A thermal camera looks out from a small round housing on top of a robot's sensor head. Design the housing's body; the front is closed by a bezel that carries window and camera.

Datum: the bezel's seat, and the optical axis.

- Bezel: 66 mm across; its spigot, 49.9 mm, enters 15 mm
- O-ring 50 x 1.5 on the spigot, at the seat
- Six M3 screws on a 58 mm circle, one of them in line with the stalk; they reach 6 mm past the seat
- At least 12.5 mm of flamepath beside the O-ring
- Camera and its electronics reach 39 mm behind the seat; leave room for the lead
- Stalk: a 16 mm tube, square to the axis and 48 mm behind the seat, ending 26.5 mm from the axis; the lead comes through it
- Explosion 1 MPa inside
- Rain, sun and washing down; appearance matters
- 100 a year

I turn the cup from 304 bar, because a deep round pocket with a closed back then has no seam except the stalk's weld. Stainless needs no paint and can be polished.

Outside it is 66 mm like the bezel, and the bore is 50, so the wall is 8 mm. That is needed at the rim, where the M3 holes stand between the O-ring's recess and the outside. They are blind, 9 deep. The recess is 2 mm deep at the mouth, which leaves 12.5 mm of plain bore against the spigot after its lead-in.

The pocket goes 60 mm deep, 21 beyond the camera, for the lead's bend. Its floor is 4 mm thick: 0.75 x (25 / 4)² x 1 = 29 MPa in an explosion, far below yield. The back edge is bevelled 6 mm. A 16.2 mm hole through the side takes the stalk, whose end laps most of the wall for the weld.

CAD program (CadQuery, mm):

```python
"""Thermal cup. z runs forward along the optical axis from the outside of the closed back; the bezel's seat is at z = 64, and the stalk comes in from -y."""

import cadquery as cq

O_GLAND = 1.2
O_GROOVE = 2
UPPER_D = 66
STALK_D = 16
STALK_Y = -16
THERMAL_FRONT = 70
UPPER_SCREW_R = 29
UPPER_BEZEL_T = 6
BACK_BEVEL = 6
UPPER_BORE = 50

UPPER_R = UPPER_D / 2
STALK_AT = -STALK_Y


def cup_profile(front, mouth):
    rim = front - UPPER_BEZEL_T
    return [(0, 0), (UPPER_R - BACK_BEVEL, 0), (UPPER_R, BACK_BEVEL), (UPPER_R, rim), *[(r, rim - depth) for r, depth in mouth], (UPPER_BORE / 2, 4), (0, 4)]


def ring_recess(r, then):
    return [(r + O_GLAND + 0.3, 0), (r + O_GLAND, 0.3), (r + O_GLAND, O_GROOVE), (then, O_GROOVE)]


THERMAL_CUP_PROFILE = cup_profile(THERMAL_FRONT, ring_recess(UPPER_BORE / 2 - 0.05, UPPER_BORE / 2))

stalk_hole = (
    cq.Workplane("XZ", origin=(0, -UPPER_R - 0.5, STALK_AT))
    .circle((STALK_D + 0.2) / 2)
    .extrude(-12.5)
)

cup = (
    cq.Workplane("XZ")
    .polyline(THERMAL_CUP_PROFILE)
    .close()
    .revolve(360, (0, 0, 0), (0, 1, 0))
    .cut(stalk_hole)
    .copyWorkplane(cq.Workplane("XY", origin=(0, 0, THERMAL_FRONT - UPPER_BEZEL_T)))
    .polarArray(UPPER_SCREW_R, 30, 360, 6)
    .hole(3, 9)
)

result = cup
```
